Torque from a friction hub has to reach the swinging side arm of a rescue robot. This plate is the link. It also carries the arm's stop pin and a sensor magnet.

Datum: the hub's axis; heights along the arm.
- The hub has a 32 mm barrel. Its linings, 50 mm outside, grip a plate 5 to 7 mm thick and slip at 28 N m.
- The arm's end post is 20 mm wide, with a slot for M5 nuts, from 54 to 280 mm up.
- The stop pin is 8 mm, ISO 2338 m6, and sits 30 mm up. It may take 1,370 N and must never work loose.
- Behind the plate, a fixed notch for that pin reaches 34.2 mm from the axis. No finger may get into it at any arm angle.
- The magnet, 6 mm across and 4 mm long, sits 44 mm up.
- The linings rub here wet, in lake water, for years.
- Four a year.

The linings wear through any coating, so the plate must resist water bare: 316 sheet, laser-cut, 6 mm thick.

A disc of 36 mm radius fills the hub's grip and always covers the notch, which ends at 34.2 mm. Its 32.3 mm bore turns freely on the barrel.

From the disc a tongue, 20 mm wide like the post, runs up to 205 mm. Three 5.5 mm holes at 75, 135 and 195 mm spread the torque over 120 mm of post. Beside a hole the tongue has a section modulus of 392 mm³, so even 1,370 N on the pin, 1,370 x 0.03 = 41 N m, gives only 105 MPa. Radii of 15 mm lead from disc to tongue.

The pin's hole is reamed to 7.98 mm. An m6 pin is at least 8.006 mm, so it is a press fit at both limits. The hole's edge lies 26 mm from the axis, just outside the linings.

The magnet's hole is 6.1 mm, for glue, with 7 mm of metal between it and the pin.

CAD program (CadQuery, mm):

```python
"""Arm cheek. The slip hub's linings grip its disc; its tongue is screwed along the arm's post."""

import cadquery as cq

CLEAR = {3: 3.4, 4: 4.5, 5: 5.5, 6: 6.6, 10: 10.2, 12: 12.5, 20: 20.5}
PROFILE = 20
CHEEK_PLATE_T = 6
HUB_BARREL = 32
HUB_PLAY = 0.3
CHEEK_R = 36
CHEEK_SCREWS = (75, 135, 195)
STOP_D = 8
STOP_H = 30
STOP_SEAT = STOP_D - 0.02  # reamed under size, so that an ISO 2338 m6 pin is tight at both limits
MAGNET_H = 44
MAGNET_HOLE = 6.1

tongue = (
    cq.Workplane("XY")
    .center(0, CHEEK_SCREWS[-1] / 2)
    .slot2D(CHEEK_SCREWS[-1] + PROFILE, PROFILE, 90)
    .extrude(CHEEK_PLATE_T)
)
cheek = (
    cq.Workplane("XY")
    .circle(CHEEK_R)
    .extrude(CHEEK_PLATE_T)
    .union(tongue)
    .edges("|Z")
    .filter(lambda e: PROFILE < e.Center().y < CHEEK_R)
    .fillet(15)
)
for h, d in ((0, HUB_BARREL + HUB_PLAY), (MAGNET_H, MAGNET_HOLE), (STOP_H, STOP_SEAT), *[(h, CLEAR[5]) for h in CHEEK_SCREWS]):
    cheek = cheek.faces(">Z").workplane(origin=(0, h, 0)).hole(d)

result = cheek
```
